A thin flat cover closes a wiring cavity of 42 × 48 mm with 10.5 mm corners, and this piece seals the joint against workshop dust. Around the cavity runs a ledge 3.3 mm wide. The cover rests on metal elsewhere, at two screws 28.5 mm each side of the centre, and stands 1 mm off the ledge. It is opened now and then to reach the wiring; 100 are needed a year.

The gap is fixed at 1 mm by metal, and only two screws hold the cover down. The seal must therefore be soft enough not to lift the cover's ends, and thick enough to fill the gap everywhere. Closed-cell nitrile foam of 1.5 mm does both, squeezed by a third.

The band is 3 mm wide, 0.3 mm less than the ledge, so it drops in without folding. Its inner edge follows the cavity, 42 × 48 mm, and the outside measures 48 × 54 mm with 13.5 mm corners. The screws lie outside the ring and need no holes in it. A steel-rule die suits a narrow ring in foam this thin, since it presses straight down through both edges at once and drags neither sideways. The foam must not be laser cut: closed-cell nitrile is commonly blended with PVC, which gives off toxic and corrosive hydrogen chloride when it burns.

The model, in CadQuery:

```python
"""Cover gasket."""

import cadquery as cq

CAVITY_WIDTH = 42
CAVITY_LENGTH = 48
CAVITY_R = 10.5
COVER_LAP = 3
FOAM_THICK = 1.5


def cavity_block(grow=0):
    return (
        cq.Workplane("XY")
        .rect(CAVITY_WIDTH + 2 * grow, CAVITY_LENGTH + 2 * grow)
        .extrude(FOAM_THICK)
        .edges("|Z")
        .fillet(CAVITY_R + grow)
    )


outline, window = cavity_block(COVER_LAP), cavity_block()
gasket = outline.cut(window)

result = gasket
```
